Before dust reaches the balls of a linear slide, this part has to wipe it out of the two rail grooves, at 500 mm/s and in lithium grease. It lies against a plastic cap 39.6 × 8.4 mm with 1 mm corners. From the cap's centre, the grooves run at ±20 mm with a radius of 1.6 mm, and each has a slot in its floor, 1.5 mm wide, reaching out to 22.65 mm; the rails' flat faces are at ±20.4 mm. Two collars on the cap, 5.2 mm across and 1.25 mm high, stand at ±5 mm, and a steel plate is bolted down onto them. The part also holds two 0.6 mm wires that stand 0.2 mm out of the cap. Each slide has one at either end of its carriage: 3,000 a year.

Grease and wiping call for NBR. A flat sheet will do, because the cap and the plate give all the support, so it is laser cut and needs no mould.

The sheet is 1.5 mm thick and the collars stop the plate at 1.25 mm. That 0.25 mm squeeze closes the joint and pinches the wires. Holes of 5.4 mm pass the collars.

The outline follows the cap. At each end a round lip of 1.79 mm radius presses nearly 0.2 mm into the groove, and a tongue 1.7 mm wide fills the slot with 0.1 mm of interference at its tip and on each side.

Beyond the lips the edge stays 0.6 mm off the rails' flat faces. They are not wiped, which keeps drag down, and no ball runs there.

The part in build123d (millimetres):

```python
"""End seal."""

from build123d import *

BALL_D = 3.175
BALL_X = 20
TURN_CAP_W = 2 * BALL_X - 0.4
TURN_CAP_H = 8.4
TURN_CAP_CORNER = 1
TURN_SCREW_X = 5
TURN_COLLAR_D = 5.2
WIRE_SLOT_W = 1.5
WIRE_SLOT_X = 2.65
SEAL_T = 1.5
SEAL_LIP = 0.2
thickness = SEAL_T
screw_hole = TURN_COLLAR_D + 0.2
lips = True

with BuildPart() as sheet:
    with BuildSketch():
        RectangleRounded(TURN_CAP_W, TURN_CAP_H, TURN_CAP_CORNER)
        if lips:
            with Locations((-BALL_X, 0), (BALL_X, 0)):
                Circle(BALL_D / 2 + SEAL_LIP)
                Rectangle(2 * WIRE_SLOT_X + SEAL_LIP, WIRE_SLOT_W + SEAL_LIP)
        with Locations((-TURN_SCREW_X, 0), (TURN_SCREW_X, 0)):
            Circle(screw_hole / 2, mode=Mode.SUBTRACT)
    extrude(amount=thickness)

result = sheet.part
```
